- Carries a robot's cable conduit across the top of a gas spring and holds it on the far side.
- Datum: midpoint between two M8 holes, 40 mm apart, in a level pad on the turret. y points across toward the spring, square to the line of holes.
- Spring: a 96 mm barrel, axis at y = 232, parallel to the line of holes. Its top rises to 27 mm below the pad.
- Conduit: 32 mm, its line at y = 315, level with the pad. Seen from the pad toward the spring, it lies 18 mm to the right of the datum, and its top leans 24° from plumb to the left.
- Conduit clamp: two M4 screws 50 mm apart, seated 18 mm from the conduit's line.
- Load: allow 100 N in any direction as the arm swings.
- Indoors, black. One per robot, 150 robots a year.

The clamp needs an upright face beyond the barrel, level with the pad. A strap that ran out flat and bent down would start that face too low. This one steps up first, runs across 55 mm above the pad, and then drops a 98 mm leg behind the barrel, 11 mm clear of it.

The worst bending is at the edge of the M8 screw heads, when the load pulls upward: 100 N × 308 mm = 31 N m. A section of 70 × 6 mm has 420 mm³, so S235 sees 73 MPa. At 3 mm thick it would be 293 MPa, past yield.

Three folds in one laser-cut strip make the whole shape, with no welding, and black powder coating finishes it. The dropped leg widens to 116 mm, which leaves room for the slanted clamp, and its M4 holes are tapped straight into the 6 mm sheet. Two 6.6 mm holes sit near its lower edge.

The part in CadQuery (millimetres):

```python
"""Conduit strap. Its x is the brief's y, but starts at the foot's free edge, 16 mm behind the datum; y runs along the line of holes, and z = 0 is the pad."""

import math
import cadquery as cq

CLEARANCE = {8: 9}
CLAMP_SPAN = 25
CLAMP_SCREW = 4
STRAP_BOLTS = [(-20, 12), (20, 12)]

t = 6
r = 1.5 * t

# The bent strip, drawn from the side
strip = (
    cq.Workplane("XZ")
    .moveTo(0, 0)
    .lineTo(41, 0)
    .tangentArcPoint((53, 12), relative=False)
    .lineTo(53, 49)
    .tangentArcPoint((59, 55), relative=False)
    .lineTo(301, 55)
    .tangentArcPoint((307, 49), relative=False)
    .lineTo(307, 37)
    .lineTo(313, 37)
    .lineTo(313, 49)
    .tangentArcPoint((301, 61), relative=False)
    .lineTo(59, 61)
    .tangentArcPoint((47, 49), relative=False)
    .lineTo(47, 12)
    .tangentArcPoint((41, 6), relative=False)
    .lineTo(0, 6)
    .close()
    .extrude(35, both=True)
    .edges("|Z and <X")
    .fillet(r)
)

# The wide end leg begins clear of its bend
end_plane = cq.Workplane("YZ", origin=(307, 0, 0))
end_leg = end_plane.center(0, -6).rect(116, 86).extrude(t).edges("|X").fillet(r)

bolt_holes = (
    cq.Workplane("XY")
    .pushPoints([(28 - y, x) for x, y in STRAP_BOLTS])
    .circle(CLEARANCE[8] / 2)
    .extrude(t)
)
end_holes = (
    cq.Workplane("YZ", origin=(307, 0, 0))
    .pushPoints([(-44, -31), (44, -31)])
    .circle(6.6 / 2)
    .extrude(t)
)

# Clamp screws, tapped right through the end leg
angle = math.radians(66)
clamp_screws = [
    (-18 + s * math.sin(angle), 1 - s * math.cos(angle))
    for s in (-CLAMP_SPAN, CLAMP_SPAN)
]
clamp_holes = (
    cq.Workplane("YZ", origin=(307, 0, 0))
    .pushPoints(clamp_screws)
    .circle(CLAMP_SCREW / 2)
    .extrude(t)
)

result = strip.union(end_leg).cut(bolt_holes).cut(end_holes).cut(clamp_holes)
```
